Six of these stand in the base of a benchtop machine, between a thin floor sheet and the thick plate that carries everything else.

- Hold the plate 130 mm above the floor sheet. All six must match, or the plate is strained.
- From above, an M8 screw reaches 13 mm into the post.
- From below, four of them take the M8 stud of a rubber foot, which reaches 18.5 mm in. The other two take an M8 screw, 14.5 mm in.
- Worst load: 750 N along the axis, when someone leans on the machine and nearly all its weight is on one foot.
- Room: 30 mm across.
- Dry indoor use, out of sight.
- 1,800 a year.

The load is small and the length is what counts, so this is a turned piece: 25 mm bright 6061 bar, faced at both ends to 130 mm. Facing gives a controlled length and square ends in the same job.

Both ends get the same M8 thread, 22 mm deep, which takes the longest stud with 3.5 mm to spare. The post can then go in either way up, and one piece serves the foot positions and the others. The core holes run 3.75 mm deeper, which leaves 78.5 mm of solid bar between them.

At 25 mm there are 8.5 mm of metal round the thread. The section beside it is 441 mm², so 750 N gives 1.7 MPa. The diameter is there for a broad seat under the plate and on the floor, not for strength. A 0.5 mm chamfer breaks each rim. The post stays bare, as nobody sees it.

CAD program (build123d, mm):

```python
"""Frame post."""

from build123d import *

PZ = (0, 0, 1)
NZ = (0, 0, -1)
PITCH = {3: 0.5, 4: 0.7, 5: 0.8, 6: 1, 8: 1.25}
SHEET = 1.5  # thickness of the floor sheet, and of the deck sheet that lies on the plate
DECK_Z = 160
FRAME_T = 12
FRAME_TOP = DECK_Z - SHEET
FRAME_BOTTOM = FRAME_TOP - FRAME_T
FOOT_H = 15
FLOOR_TOP = FOOT_H + SHEET
POST_D = 25
POST_L, POST_THREAD = FRAME_BOTTOM - FLOOR_TOP, 22
CUT = Mode.SUBTRACT
ABOVE, BELOW = (Align.CENTER, Align.CENTER, Align.MIN), (Align.CENTER, Align.CENTER, Align.MAX)


def at(points, out):
    """A place at each point, with z pointing out of the face."""
    return [Plane(point, z_dir=out).location for point in points]


def rod(d, zs, mode=Mode.ADD):
    with Locations((0, 0, min(zs))):
        Cylinder(d / 2, max(zs) - min(zs), align=ABOVE, mode=mode)


def drill(points, out, d, depth):
    with Locations(*at(points, out)):
        Cylinder(d / 2, depth, align=BELOW, mode=CUT)


def tap(points, out, d, depth):
    """A blind thread; its core hole goes three pitches deeper."""
    drill(points, out, d, depth)
    drill(points, out, round(d - PITCH[d] + 0.01, 1), depth + 3 * PITCH[d])


with BuildPart() as post:
    rod(POST_D, (0, POST_L))
    chamfer(post.edges().filter_by(GeomType.CIRCLE), 0.5)
    tap([(0, 0, POST_L)], PZ, 8, POST_THREAD)
    tap([(0, 0, 0)], NZ, 8, POST_THREAD)

result = post.part
```
